Grippers from different makers must fit a gantry robot, and this plate is where they attach. Its lower face follows ISO 9409-1-125-6-M10: six M10 threads on a 125 mm circle, an 80 mm centring recess and a 10 mm locating pin. Its other face bolts to the robot's foot, 133 by 222 mm, which has M10 threads at (±40, ±88) mm from the common axis, 8 mm dowels at (0, ±88) and a 50 mm bore. Gripper and load weigh 150 kg and pull with 2.7 kN in a hard stop. Grippers are changed often, in a dusty hall; 40 plates are needed a year.

Two bolt patterns have to share one plate, and the gripper's face must stay free of screw heads. S235 plate is plasma-cut to the foot's outline. Its faces, recess and holes are then milled, since centring and squareness depend on them.

The plate is 18 mm thick. The foot's M10 screws sit in counterbores 11 mm deep, so their heads lie 1 mm below the face, with 7 mm of steel under them. In a hard stop each carries about 0.7 kN.

The centring recess is 80 mm across and 8 mm deep, with a 0.5 mm chamfer to lead the gripper in. The six threads go right through, for 18 mm of engagement. The 10 mm pin hole lies on the same circle, midway between two threads. Zinc plating protects the bare face, with the recess, pin hole and dowel holes plugged in the bath to keep their fits.

CAD program (build123d, mm):

```python
"""Tool flange. The face for the gripper, ISO 9409-1-125-6-M10, lies at z = TOOL_T"""

from build123d import *

BOTH = (-1, 1)
CLEAR = {5: 5.5, 6: 6.6, 8: 9, 10: 11, 12: 13.5, 16: 17.5, 20: 22}
COUNTERBORE = {6: 11, 8: 15, 10: 17}
LEAD_IN = 0.5
FOOT_W = 133.35
FOOT_D = 222.25
FOOT_R = 8
FOOT_HOLES, FOOT_DOWELS, FOOT_WAY = [(40 * i, 88 * j) for i in BOTH for j in BOTH], [(0, 88 * j) for j in BOTH], 50
TOOL_T, TOOL_PCD, TOOL_RECESS, TOOL_RECESS_DEPTH, TOOL_PIN, TOOL_SINK = 18, 125, 80, 8, 10, 11  # ISO 9409-1-125-6-M10


def spots(at, points, z=0):
    return [at * Pos(x, y, z) for x, y in points]


HOME = Location()


def holes(places, d, depth):
    with Locations(*places):
        Hole(d / 2, depth)


def counterbored(places, m, sink, depth):
    with Locations(*places):
        CounterBoreHole(CLEAR[m] / 2, COUNTERBORE[m] / 2, sink, depth)


def tube_cap(w, h, r, t):
    with BuildPart() as cap:
        with BuildSketch():
            RectangleRounded(w, h, r)
        extrude(amount=t)
    return cap.part


TOOL_PIN_AT = Rot(0, 0, 60) * Pos(TOOL_PCD / 2, 0, TOOL_T)

with BuildPart() as flange:
    add(tube_cap(FOOT_W, FOOT_D, FOOT_R, TOOL_T))
    with Locations((0, 0, TOOL_T)):
        CounterBoreHole(FOOT_WAY / 2, TOOL_RECESS / 2, TOOL_RECESS_DEPTH)
        with PolarLocations(TOOL_PCD / 2, 6, 30):
            Hole(5)
    chamfer(flange.faces().sort_by(Axis.Z)[-1].inner_wires().sort_by(SortBy.LENGTH)[-1].edges(), LEAD_IN)
    holes([TOOL_PIN_AT], TOOL_PIN, TOOL_T)
    counterbored(spots(HOME, FOOT_HOLES, TOOL_T), 10, TOOL_SINK, TOOL_T)
    holes(spots(HOME, FOOT_DOWELS, TOOL_T), 8, TOOL_T)

result = flange.part
```
